In the lift of a one-tonne vehicle, four cranks push the load up through links. The crank pin joins one crank to its link. From the crank's outer face, a 20 mm bore runs 28 mm into the crank to hold the pin for good. The link is 15 mm wide, begins 4 mm out from that face, and has a lined bush of 20 mm bore; it must come off for service. With the load off centre the link pushes with 5.8 kN. The crank makes half a turn and back at every lift, so the force changes sides on the pin. Expect some dust and no regular greasing. 2,400 pins are required per year.

The lined bush needs a hard, smooth journal, while the pin as a whole needs a tough core because its bending reverses. Case-hardening steel gives both: the pin is turned from 16MnCr5, case hardened and ground.

The shank is 27 mm long and 20.04 mm across, a press fit in the crank. A 26 mm collar stops it at the face and spaces the link. The journal is 19.95 mm across, and a groove for a standard circlip lets the link come off. The link has 0.1 mm of play on each side.

Two reliefs, 2 mm wide and 19.4 mm across, let the grinding wheel run out. The one in the crank's bore is the weakest section: 5,800 × 13.5 / 717 = 109 MPa. About 13 mm of bush bears on the ground journal, at 5,800 / (20 × 13) = 22 MPa.

CAD program (CadQuery, mm):

```python
"""Crank pin."""

import cadquery as cq

LEAD_IN = 0.5
PRESS = 0.04
RUN = 0.05
PIN_D = 20
GEAR_W = 28
LINK_T = 15
COLLAR_D, COLLAR_H, CLIP_GROOVE = 26, 4, (19, 1.3)  # DIN 471


def half_section(*corners):
    """The half section of a round piece, as (diameter, z)."""
    return cq.Workplane("XZ").polyline([(d / 2, z) for d, z in corners]).close()


RELIEF = (0.6, 2)
LINK_PLAY = 0.2
shank = GEAR_W - 1
collar = COLLAR_H - LINK_PLAY / 2
journal = LINK_T + LINK_PLAY
d = PIN_D - RUN

neck, clip, tight = PIN_D - RELIEF[0], collar + journal, PIN_D + PRESS
pin = (
    half_section((0, -shank), (tight, -shank), (tight, -RELIEF[1]), (neck, -RELIEF[1]), (neck, 0), (COLLAR_D, 0), (COLLAR_D, collar), (neck, collar), (neck, collar + RELIEF[1]),
                 (d, collar + RELIEF[1]), (d, clip), (CLIP_GROOVE[0], clip), (CLIP_GROOVE[0], clip + CLIP_GROOVE[1]), (d, clip + CLIP_GROOVE[1]), (d, clip + 4), (0, clip + 4))
    .revolve(360, (0, 0), (0, 1))
    .faces("<Z").edges().chamfer(1)
    .faces(">Z").edges().chamfer(LEAD_IN)
)

result = pin
```
